The rod carries a compact air cylinder's push and pull to the user's machine, whose M16 stud screws into its end. It slides at up to 500 mm/s in a 30 mm bush, 15 mm long, and through a rubber seal.

Zero is the front of the stack that the rod must hold without play: a magnet carrier and the piston, together 12.5 mm thick with a 16 mm hole. Behind them is a recess 24 mm across and 2.2 mm deep, which nothing may overfill. With the rod in, the bush lies 76.8 to 91.8 mm ahead of zero and the cylinder's front face at 98.8 mm. The end must stand at least 10 mm beyond that face, with a hold for a spanner that never enters the seal. The front cover is slid on over this end.

Loads are 7.5 kN pushing, 6.5 kN pulling and a 3.4 kg mass hung on the end. Yearly need: 3,000.

C45 is strong enough to thread and still soft enough to rivet. The rod is turned and ground to 29.92 mm, and 20 µm of hard chrome brings it to 29.96 mm for the bush and seal.

A shoulder takes the push. Behind it a 15.97 mm spigot passes through the stack and is riveted to a head 20 mm across and 2 mm high, which fits the recess where a nut would not. The pull shears the head at 6,500 / (π × 16 × 2) = 65 MPa. An 8 mm hole in the spigot's end helps it spread.

The nose stands 12 mm out of the cylinder. Flats 27 mm apart and 6 mm long leave 5.5 mm of steel beside the M16 thread, which is 21 mm deep. They run out at 30° so that the seal's lip climbs them as the cover goes on, and they end 3.4 mm outside the front face.

The part in build123d (millimetres):

```python
"""Long rod."""

import math
from dataclasses import dataclass
from build123d import *

DEAD_LENGTH = 49  # body length less stroke
REAR_STEP = 11.5  # rear face to the start of the bore
FRONT_STEP = 12.5  # front face to the end of the bore
SEAT_LEDGE = 1  # the covers stop on this ledge at each end of the bore
EDGE = 0.3  # broken edges
LEAD = 0.5  # lead-in chamfers
T_MOUTH = 5.2
REAR_LIP = 3  # rear face to the circlip
FRONT_PORT = 20  # from the front face
AIR_HOLE_MARGINS = (1, 2.5)  # bore left between an air hole and the cover's ledge: rear, front
CLIP_THICKNESS = 2.5
CLIP_PLAY = 0.2  # of a cover under its circlip
COVER_PLAY = 0.08  # the least, on the diameter
GLAND_DEPTH = 1.55
BUSH_LENGTH = 15
BUSH_SEAT = BUSH_LENGTH + 0.3  # the longest bush goes in flush without bottoming
HUB_WALL = 3.5  # of the front cover's hub round the bush
HUB_NECK = 0.7  # a bumper snaps into a neck of this depth, on that hub and on one behind the piston
HUB_GAP = 0.5  # round a hub in the recess that it enters
WIPER_LAND = 1.2
ROD_SEAL_WIDTH = 4
THROAT_LAND = 1
BUMPER_THICKNESS = 3
BUMPER_TRAVEL = 1.8  # at either end of the stroke, before metal would meet metal
PISTON_LENGTH = 13.4
REAR_HUB_HEIGHT = BUMPER_THICKNESS + 1
GALLERY_GAP = 2
WEAR_WALL = 1.5
WEAR_PLAY = 0.06
MAGNET_WALL, MAGNET_THICKNESS, MAGNET_PLAY = 5, 3.5, 0.2
SPACER_FLANGE = 1.9
CUP_WALL, CUP_FLOOR = 3.5, 2  # the spacer's middle is a cup, clamped under the rod's shoulder
SPIGOT_D, SPIGOT_PLAY = 16, 0.03
RIVET_D, RIVET_HEIGHT = 20, 2
RIVET_RECESS_DEPTH = 2.2
RIVET_HOLLOW_D, RIVET_HOLLOW_DEPTH = 8, 4  # the end is drilled so that it spreads
ROD_PLAY = 0.08  # f8 once it has its 20 microns of chrome
FLAT_LENGTH, FLAT_RAMP = 6, 30  # the flats run out at this angle, which lifts the rod seal's lip as the cover goes on
SPACER_THICKNESS = MAGNET_THICKNESS + MAGNET_PLAY + SPACER_FLANGE  # ahead of the piston
PISTON_Z = REAR_STEP + BUMPER_THICKNESS  # of the retracted piston
RIVET_SEAT_Z = RIVET_RECESS_DEPTH - REAR_HUB_HEIGHT  # in the piston


@dataclass(frozen=True)
class Thread:
    name: str
    d: float
    pitch: float
    drill: float


M12 = Thread("M12", 12, 1.75, 10.4)  # the largest 6H core, so that an M10 bolt passes through the corner holes
M16 = Thread("M16", 16, 2, 14)
G3_8 = Thread("G3/8", 16.66, 1.337, 15.25)


@dataclass(frozen=True)
class Size:
    name: str
    bore: float
    stroke: float
    # extrusion
    square: float
    corner: float
    rib_top: float
    rib_width: float
    relief_width: float
    relief_depth: float
    pair_floor: float
    t_floor: float
    t_angle: float
    # corner holes
    pattern: float
    counterbore_d: float
    counterbore_depth: float
    mount: Thread
    mount_reach: float
    # ports
    port: Thread
    port_depth: float
    port_thread_depth: float
    rear_port: float
    air_hole: float
    plug_d: float
    plug_mouth: float
    plug_length: float
    plug_grip: float  # on the diameter of the ribs, over the crests of the thread
    # circlip, DIN 472
    lip: float
    clip_groove: float
    clip_back: float
    clip_lug: float
    clip_gap: float
    # covers and rod
    rear_boss_d: float
    bumper_d: float
    boss_d: float
    boss_sunk: float
    bush_d: float
    rod: float
    rod_out: float
    rod_nose: tuple
    flats: float
    rod_thread: Thread
    rod_thread_depth: float
    payload_kg: float

    @property
    def length(self):
        return DEAD_LENGTH + self.stroke

    @property
    def rib_foot(self):
        """The rib's flank ends where the T-groove opens."""
        slant = math.radians(self.t_angle)
        return (self.square / 2 * math.sin(slant) - T_MOUTH / 2) / math.cos(slant)

    @property
    def seat(self):
        return self.bore + 2 * SEAT_LEDGE

    @property
    def bore_end(self):
        return self.length - FRONT_STEP

    @property
    def ends(self):
        """Rear and front: z of the end face, the way into the body, and the depths of the circlip and of the ledge."""
        return (0, 1, REAR_LIP, REAR_STEP), (self.length, -1, self.lip, FRONT_STEP)

    @property
    def ports(self):
        return self.rear_port, self.length - FRONT_PORT

    @property
    def air_holes(self):
        rear, front = (margin + self.air_hole / 2 for margin in AIR_HOLE_MARGINS)
        return REAR_STEP + rear, self.bore_end - front

    @property
    def cover_d(self):
        return self.seat - COVER_PLAY

    @property
    def gland_d(self):
        return self.seat - 2 * GLAND_DEPTH

    @property
    def flange(self):
        return FRONT_STEP - self.lip - CLIP_THICKNESS - CLIP_PLAY

    @property
    def boss_top(self):
        return FRONT_STEP - self.boss_sunk

    @property
    def rod_seal_z(self):
        return self.boss_top - WIPER_LAND - ROD_SEAL_WIDTH

    @property
    def hub_d(self):
        return self.bush_d + 2 * HUB_WALL

    @property
    def hub_height(self):
        return BUSH_SEAT + THROAT_LAND - self.rod_seal_z

    @property
    def neck_d(self):
        return self.hub_d - 2 * HUB_NECK

    @property
    def recess_d(self):
        return self.hub_d + 2 * HUB_GAP

    @property
    def cup_d(self):
        return self.recess_d + 2 * CUP_WALL

    @property
    def spacer_length(self):
        return CUP_FLOOR + BUMPER_TRAVEL + self.hub_height - BUMPER_THICKNESS

    @property
    def cup_sunk(self):
        """Depth of the piston's pocket for the spacer's cup."""
        return self.spacer_length - SPACER_THICKNESS

    @property
    def pocket_z(self):
        return PISTON_LENGTH - self.cup_sunk

    @property
    def shoulder_z(self):
        """Of the retracted rod."""
        return PISTON_Z + self.pocket_z + CUP_FLOOR

    @property
    def spigot_length(self):
        return self.pocket_z + CUP_FLOOR - RIVET_SEAT_Z

    @property
    def rod_length(self):
        return self.length + self.rod_out - self.shoulder_z

    @property
    def rod_drill_depth(self):
        return self.rod_thread_depth + 3 * self.rod_thread.pitch

    @property
    def gallery_d(self):
        return self.bore - 2 * GALLERY_GAP

    @property
    def magnet_bore(self):
        return self.gallery_d - 2 * MAGNET_WALL

    @property
    def wear_root(self):
        return self.bore - WEAR_PLAY - 2 * WEAR_WALL

    def push(self, bar):
        """Newtons on the whole piston."""
        return round(bar / 10 * math.pi / 4 * self.bore**2)


LONG = Size(
    name="Long",
    bore=80, stroke=75,
    square=98, corner=5.5, rib_top=59.5, rib_width=32,
    relief_width=54, relief_depth=1, pair_floor=44, t_floor=45.3, t_angle=28,
    pattern=77, counterbore_d=17.5, counterbore_depth=12.5,
    mount=M12, mount_reach=30,
    port=G3_8, port_depth=15, port_thread_depth=11.5, air_hole=5,
    rear_port=18, plug_d=22.5, plug_mouth=15, plug_length=10,
    plug_grip=0.4, clip_groove=85.5,
    lip=4, clip_back=7, clip_lug=8.5, clip_gap=17,
    boss_d=57, boss_sunk=0.5,
    bush_d=34, rear_boss_d=60, bumper_d=70,
    rod=30, rod_out=12, rod_nose=(0.8, 1.2), flats=27, rod_thread=M16,
    rod_thread_depth=21,
    payload_kg=3.4,
)


def half_section(*points):
    """A closed outline of (radius, z) points, to revolve about z."""
    with BuildSketch(Plane.XZ) as section:
        with BuildLine():
            Polyline(*points, close=True)
        make_face()
    return section.sketch


def band(inner_d, outer_d, z, width):
    """The section of a plain ring or groove."""
    return half_section((inner_d / 2, z), (outer_d / 2, z), (outer_d / 2, z + width), (inner_d / 2, z + width))


def rims(part, *places):
    """The circular edges at the given (diameter, z) places."""
    circles = part.edges().filter_by(GeomType.CIRCLE)
    return [e for e in circles for d, z in places if abs(2 * e.radius - d) < 0.001 and abs(e.center().Z - z) < 0.001]


def rivet_tail():
    """How far the spigot stands out of the piston before it is riveted: the head's volume."""
    shank = SPIGOT_D - SPIGOT_PLAY
    return RIVET_HEIGHT * (RIVET_D**2 - RIVET_HOLLOW_D**2) / (shank**2 - RIVET_HOLLOW_D**2)


def drilled(d, z, depth):
    """The section of a blind hole on the axis, with its drill point; a negative depth goes down from z."""
    point = math.copysign(d / 2 / math.tan(math.radians(70)), depth)
    return half_section((0, z), (d / 2, z), (d / 2, z + depth), (0, z + depth + point))


s = LONG
riveted = True

r, shank, top = (s.rod - ROD_PLAY) / 2, (SPIGOT_D - SPIGOT_PLAY) / 2, s.rod_length
nose_r, nose_z = s.rod_nose
tail = RIVET_HEIGHT if riveted else rivet_tail()
end = -s.spigot_length - tail
with BuildPart() as part:
    revolve(half_section((0, end), (shank, end), (shank, 0), (r, 0), (r, top - nose_z), (r - nose_r, top), (0, top)), Axis.Z)
    chamfer(rims(part, (2 * r, 0)), EDGE)
    if riveted:
        revolve(band(0, RIVET_D, end, RIVET_HEIGHT), Axis.Z)
    chamfer(rims(part, (RIVET_D if riveted else 2 * shank, end)), LEAD)
    revolve(drilled(RIVET_HOLLOW_D, end, RIVET_HOLLOW_DEPTH + tail - RIVET_HEIGHT), Axis.Z, mode=Mode.SUBTRACT)
    revolve(drilled(s.rod_thread.drill, top, -s.rod_drill_depth), Axis.Z, mode=Mode.SUBTRACT)
    with Locations((0, 0, top)):
        CounterSinkHole(s.rod_thread.d / 2, s.rod_thread.d / 2 + EDGE, s.rod_thread_depth, 90)
    # spanner flats, each with its run-out
    flat, foot = s.flats / 2, top - FLAT_LENGTH
    ramp = (s.rod / 2 - flat) / math.tan(math.radians(FLAT_RAMP))
    cut = extrude(half_section((flat, top), (flat, foot), (s.rod / 2, foot - ramp), (s.rod / 2, top)), s.rod / 2, both=True, mode=Mode.PRIVATE)
    with PolarLocations(0, 2):
        add(cut, mode=Mode.SUBTRACT)

result = part.part
```
